Rear end of a 35 mm square stepper whose shaft is a ball screw, so the cap takes thrust: up to 400 N rearwards on the bearing's outer ring. The rotor's air gap is only 0.06 mm.

All sizes run rearwards from the stack's rear face:
- Stator bore 21, ground.
- Bearing 19 x 6, from 0.5 inside the stack to 5.5 behind. A spinning washer, 9 diameter, follows to 7.3.
- End turns and wires to 4.4, between octagons 23.4 and 30.6 across flats.
- A lead board, 12.8 wide, leaves through one side, 3 to 3.8 behind.
- Four M3 x 25 pan-head tie screws on a 26 square pass the 16 mm stack and must enter the front cap by 3.5.
- A cable cover on the board's side: two M2, 2.2 behind, 9 either side of centre, entering by 3.8.

Keep within 10 mm length. 2,000 a year.

The end turns need a ring-shaped pocket round the bearing hub, slow to mill but free in a casting, so this is die-cast A380, painted outside. The pocket is 5 deep with 4° of draft; the outside has 1.5°.

Bearing seat and spigot are machined afterwards from the stator side. The spigot, 20.99 mm and 0.7 high, enters the stator's bore, so the bearing sits true to it; with a 0.06 mm gap, screws alone wouldn't centre well enough.

Behind the bearing stays a 2 mm wall with a 13 mm hole. It shears at 400 / (π x 19 x 2) = 3.4 MPa, and the hole clears the washer. That makes the cap 7.5 long. Tie-screw heads are sunk 2 mm, which gives the 3.5 mm of grip in front; they stand 0.4 proud.

A notch, 14 wide and 4.8 deep, lets out the board with its wires. The cover's M2 holes run through into the pocket, where the slanted corner walls give them about 4.5 mm of metal on their centre lines.

The model, in build123d:

```python
"""Rear cap. Origin: in the rear face; z points to the stator."""

from math import radians, tan
from build123d import *

CLEAR = {1.6: 1.8, 2: 2.4, 3: 3.4, 4: 4.5}
CBORE = {2: 5, 3: 6, 4: 8}
MOUTH = 0.2
EDGE = 0.25
SEAT_LEAD = 0.3
WIDTH = 35
TIE_SINK = 2
BOLT_SQUARE = 26
BOLTS = [(a * BOLT_SQUARE / 2, b * BOLT_SQUARE / 2) for a, b in ((1, 1), (-1, 1), (-1, -1), (1, -1))]
FRONT_L = 8
STACK_L = 16
REAR_L = 7.5
CAP_CORNER = 2.2
MOTOR_L = FRONT_L + STACK_L + REAR_L
POLES = 8
BORE_D = 21
SHOE_A = 11.7
DRAFT_OUT, DRAFT_IN = 1.5, 4
POCKET_A, POCKET_DEPTH, POCKET_R, HUB_D = 15.7, 5, 1.5, 22
SPIGOT_D = BORE_D - 0.01
SPIGOT_H = 0.7
REAR_HOLE = 13
NOTCH_W, NOTCH_DEPTH = 14, 4.8
MOTOR_BEARING = (6, 19, 6)  # 626, C 2.34 kN, C0 0.95 kN: rated thrust is 0.24 C0, stall 0.42 C0
SLEEVE_L = 15
SLEEVE_Z = FRONT_L + (STACK_L - SLEEVE_L) / 2
BEARING_ZS = (SLEEVE_Z - MOTOR_BEARING[2], SLEEVE_Z + SLEEVE_L)
WASHER_Z = BEARING_ZS[1] + MOTOR_BEARING[2]
REAR_WALL = MOTOR_L - WASHER_Z
RIM_CORNER = 2
COVER_AT = 17.5
COVER_SCREWS = [(8.7, -9), (8.7, 9)]
COVER_THREAD = 7
DOWN = (Align.CENTER, Align.CENTER, Align.MAX)


def turned(*outline):
    """A body of revolution about z through (radius, z) points."""
    with BuildPart() as body:
        with BuildSketch(Plane.XZ):
            with BuildLine():
                Polyline(*outline, close=True)
            make_face()
        revolve(axis=Axis.Z)
    return body.part


def bored(d, depth, lead_in=MOUTH):
    """A flat-bottomed hole with a lead-in."""
    return turned((0, 0), (d / 2 + lead_in, 0), (d / 2, -lead_in), (d / 2, -depth), (0, -depth))


def facing(normal, points):
    """Places on a face, each with its z out of the metal."""
    return [Plane(origin=p, z_dir=normal).location for p in points]


def octagon(flat):
    with BuildSketch() as outline:
        RegularPolygon(flat, POLES, major_radius=False, rotation=180 / POLES)
    return outline.sketch


def motor_square(corner):
    with BuildSketch() as outline:
        Rectangle(WIDTH, WIDTH)
        chamfer(outline.vertices(), corner)
    return outline.sketch


def cap_pocket(length):
    """The drafted ring-shaped room for the end turns, round the bearing hub."""
    slope = POCKET_DEPTH * tan(radians(DRAFT_IN))
    with BuildPart() as pocket:
        with BuildSketch(Plane.XY.offset(length)) as rim:
            add(octagon(POCKET_A))
            fillet(rim.vertices(), RIM_CORNER)
        extrude(amount=-POCKET_DEPTH)
        draft(pocket.faces().filter_by(Axis.Z, reverse=True), Plane.XY.offset(length), -DRAFT_IN)
        with Locations((0, 0, length)):
            Cone(HUB_D / 2 + slope, HUB_D / 2, POCKET_DEPTH, align=DOWN, mode=Mode.SUBTRACT)
        fillet(pocket.faces().sort_by(Axis.Z)[0].edges(), POCKET_R)
    return pocket.part


def cap_outside(length, stock=0):
    """The drafted square of a cap, widest at the stator."""
    with BuildPart() as body:
        with BuildSketch(Plane.XY.offset(length)):
            add(motor_square(CAP_CORNER))
        extrude(amount=-length - stock)
        draft(body.faces().filter_by(Axis.Z, reverse=True), Plane.XY.offset(length), -DRAFT_OUT)
    return body.part


def spigot(length):
    """Centres a cap in the stator's bore."""
    r, top = SPIGOT_D / 2, length + SPIGOT_H
    return turned((0, length), (r, length), (r, top - EDGE), (r - EDGE, top), (0, top))


def board_notch():
    lean = NOTCH_DEPTH * tan(radians(DRAFT_OUT))
    with BuildPart() as notch:
        with BuildSketch(Plane.XZ.offset(SHOE_A + POCKET_R)):
            Polygon((-NOTCH_W / 2, REAR_L), (lean - NOTCH_W / 2, REAR_L - NOTCH_DEPTH), (NOTCH_W / 2 - lean, REAR_L - NOTCH_DEPTH), (NOTCH_W / 2, REAR_L), align=None)
        extrude(amount=WIDTH / 2 - SHOE_A)
    return notch.part


with BuildPart() as cap:
    add(cap_outside(REAR_L))
    chamfer(cap.faces().sort_by(Axis.Z)[0].edges(), EDGE)
    add(cap_pocket(REAR_L), mode=Mode.SUBTRACT)
    add(board_notch(), mode=Mode.SUBTRACT)
    add(spigot(REAR_L))
    with Locations((0, 0, REAR_L + SPIGOT_H)):
        add(bored(MOTOR_BEARING[1], REAR_L + SPIGOT_H - REAR_WALL, SEAT_LEAD), mode=Mode.SUBTRACT)  # H7
        Hole(REAR_HOLE / 2)
    with Locations(Plane.YX):
        with Locations(*BOLTS):
            CounterBoreHole(CLEAR[3] / 2, CBORE[3] / 2, TIE_SINK)
    with Locations(*facing((0, -1, 0), [(y, -WIDTH / 2, MOTOR_L - COVER_AT - x) for x, y in COVER_SCREWS])):
        Cylinder(1, COVER_THREAD, align=DOWN, mode=Mode.SUBTRACT)  # M2, through into the pocket

result = cap.part
```
